- Top panel of the hand control on an exoskeleton's right armrest; the wearer steers from it.
- Datum: the joystick's axis; y runs back toward the elbow.
- Joystick: M30 neck, 46 mm boot above, ring nut 43 mm across corners below.
- Three M12 push buttons at (-18, -39), (0, -39) and (18, -39), collars 14 mm, with nuts 17.3 mm across corners below.
- Box underneath: 5 mm wall. Its outline wraps circles of radius 16 at (±22, 49) and radius 26 at (±8, -39).
- Two 2.9 x 13 pan head screws into the box at (0, ±55); heads 5.6 mm wide and 2.2 mm high.
- A resting hand, about 50 N; no sharp edges or proud screws.
- Indoors. One a machine, 50 a year.

Fifty lids a year don't justify a mould, and the underside needs a recess and bosses, so the lid is sintered in PA12 and dyed black.

It follows the box's outline and is 6 mm high. Inside a 4 mm rim, which stands on the box's 5 mm wall, the panel is thinned to 2.5 mm. The upper edge is rounded by 4 mm for the hand.

The holes are 30.3 and 12.3 mm, 0.3 mm over the threads, which suits a sintered surface. At both screws a 9 mm boss fills the recess. The head sits in a 3 mm well, 0.8 mm under the surface, with 3 mm of plastic beneath it, and 10 mm of the screw is left for the box. The front boss clears the middle button's nut by about 3 mm.

The part in build123d (millimetres):

```python
"""Pod lid. The joystick's axis is at x = 60, y = 105, and the lid stands on the box at z = 42."""

import math
from build123d import *

CUT = Mode.SUBTRACT
WALL = 2.5
POD_X = 60
POD_Y = (40, 170)
POD_Z = (0, 42, 48)
POD_HALF = 38
STICK_Y = 105
POD_SCREWS, POD_BUTTONS = ((60, 50), (60, 160)), ((42, 66), (60, 66), (78, 66))


def polar(r, angle, x=0, y=0):
    return x + r * math.cos(math.radians(angle)), y + r * math.sin(math.radians(angle))


def wrap(circles, inset=0):
    """The face inside a band laid anticlockwise round circles (x, y, radius); a negative radius is a hollow bend."""
    rounds = [(x, y, r - inset) for x, y, r in circles]
    normals = [math.degrees(math.atan2(b[1] - a[1], b[0] - a[0]) - math.acos((a[2] - b[2]) / math.dist(a[:2], b[:2])))
               for a, b in zip(rounds, rounds[1:] + rounds[:1])]
    edges = []
    for k, (x, y, r) in enumerate(rounds):
        before, after, (u, v, q) = normals[k - 1], normals[k], rounds[(k + 1) % len(rounds)]
        swing = (after - before) % 360 if r > 0 else -((before - after) % 360)
        if r:
            edges.append(Edge.make_three_point_arc(*(polar(r, before + swing * f, x, y) for f in (0, 0.5, 1))))
        edges.append(Edge.make_line(polar(r, after, x, y), polar(q, after, u, v)))
    return Face(Wire(edges))


def disc(r, x=0, y=0):
    return Pos(x, y) * Face(Wire.make_circle(r))


def pad(sketches, z0, z1, on=Location(), mode=Mode.ADD):
    """Extrudes sketches from one height to another."""
    faces = [on * Pos(0, 0, z0) * f for f in (sketches if isinstance(sketches, list) else [sketches])]
    return extrude(faces, z1 - z0, dir=Plane(on).z_dir, mode=mode)


def pocket(sketches, z0, z1, on=Location()):
    pad(sketches, z0, z1, on, CUT)


def bosses(spots, r, z0, z1, on=Location()):
    pad([disc(r, *spot) for spot in spots], z0, z1, on)


def holes(spots, d, z0, z1, on=Location()):
    pocket([disc(d / 2, *spot) for spot in spots], z0, z1, on)


def cushion(circles, z0, z1, below, above, inset=0, on=Location()):
    """A solid on a wrapped outline with eased edges; each is (radius,), or (rise, run, blend) for a bevel with blended creases."""
    with BuildPart() as solid:
        pad(wrap(circles, inset), z0 + inset, z1 - inset)
        for side, edge in ((0, below), (-1, above)):
            face = solid.faces().sort_by(Axis.Z)[side]
            if len(edge) == 1:
                fillet(face.edges(), edge[0] - inset)
            elif edge:
                level, ease = face.center().Z, 1 - inset * 0.6 / edge[0]
                chamfer(face.edges(), edge[1] * ease, edge[0] * ease, reference=face)
                creases = [e for e in solid.edges() if e.bounding_box().size.Z < 0.01 and abs(e.center().Z - level) < edge[0] + 0.1]
                fillet(creases, edge[2] - inset)
    return on * solid.part


STICK_D, BUTTON_D = 30, 12
POD_OUTLINE = [(POD_X + POD_HALF - 16, POD_Y[1] - 16, 16), (POD_X - POD_HALF + 16, POD_Y[1] - 16, 16), (POD_X - 8, POD_Y[0] + 26, 26),
               (POD_X + 8, POD_Y[0] + 26, 26)]

_, rim, top = POD_Z
with BuildPart() as lid:
    add(cushion(POD_OUTLINE, rim, top, (), (4,)))
    pocket(wrap(POD_OUTLINE, 4), rim, top - WALL)
    bosses(POD_SCREWS, 4.5, rim, top - 1)
    holes(POD_SCREWS, 3.2, rim, top)
    holes(POD_SCREWS, 6.2, top - 3, top)
    holes([(POD_X, STICK_Y)], STICK_D + 0.3, rim, top)
    holes(POD_BUTTONS, BUTTON_D + 0.3, rim, top)

result = lid.part
```
